This part closes the top of a walking robot's body, 40 mm above the bottom plate. From the body's centre (x left, y rearward), six leg drives have shafts at (±52.5, ±125), pointing 45° outward, and (±84, 0). Each takes three M2 screws: two 21 mm inboard of its shaft, 7 mm to either side, and one 27.5 mm inboard. Their 20 mm horns turn at this part's level. M3 points are (±55, ±66) for pillars, (±31, −8.5) and (±14, 109.5) for a hood, (±9, −103.5) for a sensor, and four at 45° on a 71 mm circle round (0, −46) for an arm. A computer has M2.5 points at (±24.5, 27) and (±24.5, 85); fingers reach its memory card at (0, 93). The arm's 20 mm wide drive dips through from y −76 to −36. Its cable junction, 24 mm long in y and 7 mm wide, is tied down on top at (35, −33). Six leg cables, with 11.8 × 10.5 mm plugs already fitted, rise at the right. A leg applies 2.2 N m, the arm 1.4 N m. Indoors; 600 yearly.

Nearly everything here is a hole position in one plane, so a flat laser-cut blank of 5052-H32 does the job, tumbled and anodised.

Each leg's 2.2 N m becomes 2.2/0.04 = 55 N in the plane of the plate. A drive tab is 22 mm wide; across two screw holes 17.2 × 1.9 mm is left, which gives under 2 MPa. The 1.9 mm gauge is there for stiffness under the arm. The tabs stop 14 mm short of the shafts, 4 mm clear of the horns.

The arm's drive passes through a 40 × 70 mm opening, which leaves about 10 mm on each side for leads. The leg cables use a 64 × 8 mm slot. Their plugs cannot pass 8 mm, so the slot has a mouth to the right edge and the cables go in sideways. The mouth's outer corners are rounded to 2 mm to lead them in.

Four slots ventilate the computer from below, and an 18 × 15 mm window lets a finger reach the memory card.

The part in FreeCAD (millimetres):

```python
"""Upper plate."""

import math
import FreeCAD as App
import Part
from FreeCAD import Vector

PLATE = 1.9
M2_HOLE = 2.4
M25_HOLE = 2.7
M3_HOLE = 3.4
CLINCH_HOLE = 4.2
LEG_CASE_HOLES = [(21, -7), (21, 7), (27.5, 0)]
JUNCTION = (24, 7, 5)
TIE_SLOT = (2, 4)
BASE_JUNCTION_AT = (35, -33)
CORNER_HIP, MIDDLE_HIP, CORNER_ANGLE = (52.5, 125), 84, 45
BODY_HALF_W, BODY_FRONT, BODY_REAR, TAB_W, TAB_END = 62, 111.5, 116, 22, 14
BODY_PILLARS = [(x, y) for x in (-55, 55) for y in (-66, 66)]
LEAD_SLOT, LEAD_SLOT_AT, OPENING, OPENING_R = (64, 8), (46, 42), (40, 70), 4
MOUTH_Y, MOUTH_R, MOUTH_LEAD_IN = 34.5, 3, 2  # the right slot opens to the edge, so that the trunks go in sideways
FRONT_HOLE = 6.8
SONAR_SCREWS = [(x, -103.5) for x in (-9, 9)]
PI_Y = 56
PI_HOLES = [(x, y) for x in (-24.5, 24.5) for y in (-29, 29)]
CARD_WINDOW, CARD_NOTCH_Y = (18, 15), 93
HOOD_FRONT = 0
HOOD_REAR = 101
HOOD_FRONT_FOOT_X = 31
HOOD_REAR_FOOT_X = 14
HOOD_FOOT_OUT = 8.5
ARM_Y = -46
POST_R = 35.5
CORNER_LIFT = 28
MIDDLE_LIFT = 32
LEGS = {
    "front left": ((CORNER_HIP[0], -CORNER_HIP[1]), -CORNER_ANGLE, -36, CORNER_LIFT),
    "middle left": ((MIDDLE_HIP, 0), 0, -6, MIDDLE_LIFT),
    "rear left": (CORNER_HIP, CORNER_ANGLE, 31, CORNER_LIFT),
    "front right": ((-CORNER_HIP[0], -CORNER_HIP[1]), 180 + CORNER_ANGLE, 202, CORNER_LIFT),
    "middle right": ((-MIDDLE_HIP, 0), 180, 176, MIDDLE_LIFT),
    "rear right": ((-CORNER_HIP[0], CORNER_HIP[1]), 180 - CORNER_ANGLE, 135, CORNER_LIFT),
}


def polar(r, degrees, about=(0, 0)):
    return about[0] + r * math.cos(math.radians(degrees)), about[1] + r * math.sin(math.radians(degrees))


def outline(points):
    """A face through corners (x, y) or (x, y, radius)."""
    corners = []
    for k, p in enumerate(points):
        here = Vector(p[0], p[1], 0)
        back, on = ((Vector(q[0], q[1], 0) - here).normalize() for q in (points[k - 1], points[(k + 1) % len(points)]))
        r, half = p[2] if len(p) > 2 else 0, back.getAngle(on) / 2
        reach = r / math.tan(half)
        corners.append((here + back * reach, here + (back + on).normalize() * (r / math.sin(half) - r), here + on * reach, r))
    edges = []
    for (start, middle, end, r), following in zip(corners, corners[1:] + corners[:1]):
        if r:
            edges.append(Part.Arc(start, middle, end).toShape())
        if (following[0] - end).Length > 1e-6:
            edges.append(Part.makeLine(end, following[0]))
    return Part.Face(Part.Wire(edges))


def both_sides(half):
    """The corners of a symmetric outline, from those with x > 0."""
    return [*half, *((-p[0], *p[1:]) for p in reversed(half))]


def holes(diameter, points, about=(0, 0)):
    """Cylinders through the plate."""
    return [Part.makeCylinder(diameter / 2, PLATE, Vector(about[0] + x, about[1] + y, 0)) for x, y in points]


def window(width, height, r, at):
    """A rounded rectangle through the plate, centred at (x, y)."""
    x, y = at
    corners = [(x + s * width / 2, y + t * height / 2, r) for s, t in ((-1, -1), (1, -1), (1, 1), (-1, 1))]
    return outline(corners).extrude(Vector(0, 0, PLATE))


POSTS = [polar(POST_R, 45 + 90 * k) for k in range(4)]
HOOD_FEET = [(s * x, y) for x, y in ((HOOD_FRONT_FOOT_X, HOOD_FRONT - HOOD_FOOT_OUT), (HOOD_REAR_FOOT_X, HOOD_REAR + HOOD_FOOT_OUT)) for s in (-1, 1)]
HIP_SERVOS = [App.Placement(Vector(hip[0], hip[1], 0), App.Rotation(Vector(0, 0, 1), way + 180)) for hip, way, _, _ in LEGS.values()]
JUNCTION_SLOTS = [(BASE_JUNCTION_AT[0] + s * (JUNCTION[1] + TIE_SLOT[0]) / 2, BASE_JUNCTION_AT[1]) for s in (-1, 1)]


def body_outline():
    """What both body plates share: the outline with six servo tabs, and the holes for servos and pillars."""
    tab_end = polar(TAB_END, 180 + CORNER_ANGLE, CORNER_HIP)
    outer, inner = (polar(TAB_W / 2, CORNER_ANGLE + turn, tab_end) for turn in (-90, 90))
    quarter = [(MIDDLE_HIP - TAB_END, TAB_W / 2, 2), (BODY_HALF_W, TAB_W / 2 + 4, 4), (BODY_HALF_W, 74, 10), (*polar(10, 180 + CORNER_ANGLE, outer), 3), (*outer, 2), (*inner, 2)]
    front, rear = ([*quarter, (inner[0] - inner[1] + end, end, 3)] for end in (BODY_FRONT, BODY_REAR))
    body = outline(both_sides([*((x, -y, r) for x, y, r in reversed(front)), *rear])).extrude(Vector(0, 0, PLATE))
    servo_holes = [servo.multVec(Vector(x, y, 0)) for servo in HIP_SERVOS for x, y in LEG_CASE_HOLES]
    return body.cut(holes(M2_HOLE, [(p.x, p.y) for p in servo_holes]) + holes(M3_HOLE, BODY_PILLARS))


def lead_slot(grow=0, end=BODY_HALF_W):
    """The slot for the leg trunks, with its mouth out to x = -end, and so much larger all round."""
    x, y, half, reach = -LEAD_SLOT_AT[0], LEAD_SLOT_AT[1], LEAD_SLOT[1] / 2 + grow, LEAD_SLOT[0] / 2 + grow
    front, rear = ([(x + half, y + s * reach, half), (x - half, y + s * reach, half), (x - half, MOUTH_Y + s * half, MOUTH_R - grow), (-end, MOUTH_Y + s * half)] for s in (-1, 1))
    return outline([*rear, *reversed(front)])


cuts = [
    window(*OPENING, OPENING_R, (0, ARM_Y)),  # room for the base servo and the leads
    lead_slot().extrude(Vector(0, 0, PLATE)),
    window(LEAD_SLOT[1], LEAD_SLOT[0], LEAD_SLOT[1] / 2, LEAD_SLOT_AT),
    *(window(*TIE_SLOT, 0.6, at) for at in JUNCTION_SLOTS),  # for the junction's tie
    *(window(32, 6, 3, (0, PI_Y + y)) for y in (-21, -7, 7, 21)),  # vents under the computer
    window(*CARD_WINDOW, 4, (0, CARD_NOTCH_Y)),  # for a finger under the memory card
    *holes(FRONT_HOLE, [(0, SONAR_SCREWS[0][1])]),
    *holes(4, [(x, y) for x in (-56, 56) for y in (-7, 7)], (0, -38)),
    *holes(M3_HOLE, POSTS, (0, ARM_Y)),
    *holes(M25_HOLE, PI_HOLES, (0, PI_Y)),
    *holes(M3_HOLE, SONAR_SCREWS),
    *holes(CLINCH_HOLE, HOOD_FEET),
]
plate = body_outline().cut(cuts).removeSplitter()

mouth = Vector(-BODY_HALF_W, MOUTH_Y, PLATE / 2)
mouth_edges = [e for e in plate.Edges if abs(e.CenterOfMass.z - PLATE / 2) < 1e-3 and abs((e.CenterOfMass - mouth).Length - LEAD_SLOT[1] / 2) < 1e-3]
plate = plate.makeFillet(MOUTH_LEAD_IN, mouth_edges)

result = plate
Part.show(result)
```
